Background: a plate on top of an oil burner carries the flame's dome and the glass, and lets in the air. Zero is its underside.
- Below: a body wall of radius 15.5 to 17.5, with four lugs at 45, 135, 225 and 315 degrees, 2 mm thick and up to 4.2 wide, to be staked over this part. Four springs, 0.8 mm thick, lie on the wall, with the lugs through them, and curl up round this part's edge, from radius 34.6 at zero to 36.9 at +3.
- In the middle: a wick tube 17.4 x 3.0 mm, its long way from 90 to 270 degrees, a 2.5 mm vent 5 mm from the centre at 0 degrees, and wick wheels that reach +3.2 at up to 11 mm from the centre. Keep air away from the wheels.
- Above: a dome, open inside to radius 25. Its flange has 32 holes of 2.8 mm at radius 28.2, eight at 9 degree spacing between each pair of springs. Two tabs, 6 x 0.4 mm, dip down at radius 33.3, at 0 and 180 degrees.
- Air to the dome: at least 350 mm².
- Yearly: 10,000.

Everything here can come from one pressing: 0.8 mm C260 brass, drawn, pierced and polished.

The middle is raised into a cover, 24.6 mm across and 7 high. It closes the wheel chamber from above and clears the wheels, and has close openings for wick tube and vent. Between the springs, a gap of 0.8 mm stays open over the body's wall. But through this part, air can get on from the chamber only by the 0.1 mm gaps round tube and vent, about 5 mm² in all, so hardly any is drawn past the wheels.

Air for the flame enters through 32 radial slots, 7.2 x 1.9 mm, at a radius of 21: 32 × 12.9 = 410 mm². Set radially, at 9 degree spacing, they still leave about 1 mm of metal at their inner ends. The 32 outer holes, 2.8 mm, line up with those in the dome's flange and give 200 mm² more.

Four openings fit the lugs with 0.1 mm of play. Two slots, 7.2 x 1.2 mm, take the tabs and keep the dome from turning. The edge turns up as a lip 3.5 mm high, which stiffens the plate. Its outside radius is 36, inside the curl of the springs.

The model, in CadQuery:

```python
"""Chimney rest."""

import math

import cadquery as cq

REST_T = 0.8
TUBE_T = 0.4
BODY_T = 2
GAP = 0.1
SPRING_ANGLES = (45, 135, 225, 315)
BODY_R = 17.5
LUG_FLANK = 10.8
REST_R, REST_LIP = 35.2, 3.5  # inside its lip
COVER_R, COVER_H = 12.3, 7  # the rest's middle covers the wheel chamber
COVER_BEND, REST_BEND = 2, 0.8  # radii on the upper face
AIR_COUNT, AIR_PITCH = 8, 9  # openings from one spring to the next, and degrees between them
AIR_ANGLES = [angle + 45 + (k - (AIR_COUNT - 1) / 2) * AIR_PITCH for angle in SPRING_ANGLES for k in range(AIR_COUNT)]
AIR_SLOT_R, AIR_SLOT = 21, (7.2, 1.9)  # under the dome, 410 mm2 for the flame
AIR_R, AIR_D = 28.2, 2.8  # through rest and flange, 200 mm2 for the glass
TAB_R = 33.5
TAB_W = 6
TAB_SLOT = 1.2
TUBE_BORE = (2.2, 16.6)
TUBE_SLOT = tuple(size + 2 * (TUBE_T + GAP) for size in TUBE_BORE)
VENT_D = 2.5
VENT_X = 5


def sheet():
    """The rest without its openings, turned from its upright section."""
    return (
        cq.Workplane("XZ")
        # upper face, from the middle to the lip
        .moveTo(0, COVER_H)
        .lineTo(COVER_R - COVER_BEND, COVER_H)
        .tangentArcPoint((COVER_R, COVER_H - COVER_BEND), relative=False)
        .lineTo(COVER_R, REST_T + REST_BEND)
        .tangentArcPoint((COVER_R + REST_BEND, REST_T), relative=False)
        .lineTo(REST_R - REST_BEND, REST_T)
        .tangentArcPoint((REST_R, REST_T + REST_BEND), relative=False)
        .lineTo(REST_R, REST_LIP)
        # lower face, back to the middle
        .lineTo(REST_R + REST_T, REST_LIP)
        .lineTo(REST_R + REST_T, REST_T + REST_BEND)
        .tangentArcPoint((REST_R - REST_BEND, 0), relative=False)
        .lineTo(COVER_R + REST_BEND, 0)
        .tangentArcPoint((COVER_R - REST_T, REST_T + REST_BEND), relative=False)
        .lineTo(COVER_R - REST_T, COVER_H - COVER_BEND)
        .tangentArcPoint((COVER_R - COVER_BEND, COVER_H - REST_T), relative=False)
        .lineTo(0, COVER_H - REST_T)
        .close()
        .revolve(360, (0, 0, 0), (0, 1, 0))
    )


def lug(spread):
    """One of the body's four lugs, whose flanks lie along x and y."""
    inner_r = BODY_R - BODY_T
    inner = math.sqrt(inner_r**2 - LUG_FLANK**2)
    outer = math.sqrt(BODY_R**2 - LUG_FLANK**2)
    diagonal = math.sqrt(0.5)
    return (
        cq.Workplane("XY")
        .moveTo(LUG_FLANK, inner)
        .lineTo(LUG_FLANK, outer)
        .threePointArc((BODY_R * diagonal, BODY_R * diagonal), (outer, LUG_FLANK))
        .lineTo(inner, LUG_FLANK)
        .threePointArc((inner_r * diagonal, inner_r * diagonal), (LUG_FLANK, inner))
        .close()
        .offset2D(spread, "arc")
        .extrude(REST_T)
    )


def air_places(radius):
    return [cq.Location((0, 0, 0), (0, 0, 1), angle) * cq.Location((radius, 0, 0)) for angle in AIR_ANGLES]


# The openings for wick tube and vent
tube = cq.Workplane("XY").slot2D(TUBE_SLOT[1], TUBE_SLOT[0], 90).extrude(COVER_H)
vent = cq.Workplane("XY").center(VENT_X, 0).circle(VENT_D / 2 + GAP).extrude(COVER_H)

# For the air under the dome, the dome's tabs and the body's lugs
air_slots = cq.Workplane("XY").pushPoints(air_places(AIR_SLOT_R)).slot2D(*AIR_SLOT).extrude(REST_T)
tab_x = TAB_R - TAB_SLOT / 4
tab_slots = (
    cq.Workplane("XY")
    .pushPoints([(tab_x, 0), (-tab_x, 0)])
    .slot2D(TAB_W + TAB_SLOT, TAB_SLOT, 90)
    .extrude(REST_T)
)
air_holes = cq.Workplane("XY").pushPoints(air_places(AIR_R)).circle(AIR_D / 2).extrude(REST_T)

rest = sheet().cut(tube).cut(vent).cut(air_slots).cut(tab_slots).cut(air_holes)
for turn in (0, 90, 180, 270):
    rest = rest.cut(lug(GAP).rotate((0, 0, 0), (0, 0, 1), turn))

result = rest
```
